At the front end of a toothed belt drive, an idler has to be held inside a post. The idler is 13 mm across its flanges and 10 mm long over its hub, and turns on a 3 mm pin across the post. Its holder sits in a pocket open to the rear, 16.2 mm wide and 21 high with corner radii of 3.2, whose floor lies 14 mm in front of the idler's axis. Two M2.5 screws come through that floor, 3.5 mm above and below the axis. The belt's two runs pull rearward with about 80 N together. The belt is endless, so the idler is laid into its loop before it is pinned. We build 30 a year.

Because the belt arrives as a closed loop, the holder must be open towards it: a fork, milled from 6061-T6. The idler slides in from the rear, and the pin is then pressed through both cheeks.

The fork is 16 mm wide, an easy fit in the pocket. Its slot is 10.1 mm for the 10 mm hub, which leaves cheeks of 2.95 mm. At 40 N each, the pin bears on them with 40 / (3 x 2.95) = 4.5 N/mm², so aluminium is ample.

Height is 14 mm. The pocket's flat sides are 21 - 6.4 = 14.6 mm high, so the fork clears the corner radii and seats on the floor.

The solid back is 7 mm thick. That leaves 0.5 mm in front of the idler's flange and gives the two M2.5 screws, which carry the belt's pull, 7 mm to thread into.

The model, in build123d:

```python
"""Idler yoke."""

import math
from functools import cache
from build123d import *

PITCH = {2: 0.4, 2.5: 0.45, 3: 0.5, 4: 0.7}
DRILL_POINT = 118
LEAD_IN = 0.3
REAM_STOCK, REAM_ROOM = 0.2, 0.6  # a pilot hole is so much smaller and deeper
PRESS = 0.03  # a reamed seat under a pressed pin
WINDOW_W = 10.1
YOKE_W = 16
YOKE_H = 14
YOKE_BACK = 7
YOKE_Y = (-14, 5)
YOKE_SCREWS = (-3.5, 3.5)
RIGHT = (1, 0, 0)
REAR = (0, 1, 0)
CUT = Mode.SUBTRACT


def facing(point, way, across=None):
    """A place at point, with its z along way."""
    return Plane(origin=point, x_dir=across or (REAR if abs(way[0]) > 0.5 else RIGHT), z_dir=way).location


def half_section(profile):
    """The face to revolve about z, from (radius, z) corners."""
    return Face(Wire.make_polygon([(r, 0, z) for r, z in profile]))


def block(x, y, z, mode=Mode.ADD):
    with Locations((sum(x) / 2, sum(y) / 2, sum(z) / 2)):
        Box(abs(x[1] - x[0]), abs(y[1] - y[0]), abs(z[1] - z[0]), mode=mode)


def both(size):
    return -size / 2, size / 2


def point_length(d):
    return d / 2 / math.tan(math.radians(DRILL_POINT / 2))


def sink(points, way, wall):
    """Cuts a hole at each point; wall lists (radius, depth) from the mouth to the bottom."""
    tool = Solid.revolve(half_section([(0, 0), *wall] + ([(0, wall[-1][1])] if wall[-1][0] else [])), 360, Axis.Z)
    with Locations(*[facing(p, way) for p in points]):
        add(tool, mode=CUT)


def tap(points, way, d, depth, blind=True):
    core, drilled = d - PITCH[d], depth + 2 * PITCH[d]
    sink(points, way, [(d / 2, 0), (d / 2, depth)] + [(core / 2, depth), (core / 2, drilled), (0, drilled + point_length(core))] * blind)


def ream(points, way, d, depth, blind=False):
    pilot, drilled = round(d - REAM_STOCK, 1), depth + REAM_ROOM
    bottom = [(pilot / 2, depth), (pilot / 2, drilled), (0, drilled + point_length(pilot))]
    sink(points, way, [(d / 2 + LEAD_IN, 0), (d / 2, LEAD_IN), (d / 2, depth)] + bottom * blind)


@cache
def make_idler_yoke():
    """About the idler's axis; two screws through the post's front draw it onto the floor of its pocket."""
    with BuildPart() as yoke:
        block(both(YOKE_W), YOKE_Y, both(YOKE_H))
        block(both(WINDOW_W), (YOKE_Y[0] + YOKE_BACK, YOKE_Y[1]), both(YOKE_H), CUT)
        ream([(-YOKE_W / 2, 0, 0)], RIGHT, 3 - PRESS, YOKE_W)
        tap([(0, YOKE_Y[0], z) for z in YOKE_SCREWS], REAR, 2.5, YOKE_BACK, blind=False)
    return yoke.part


result = make_idler_yoke()
```
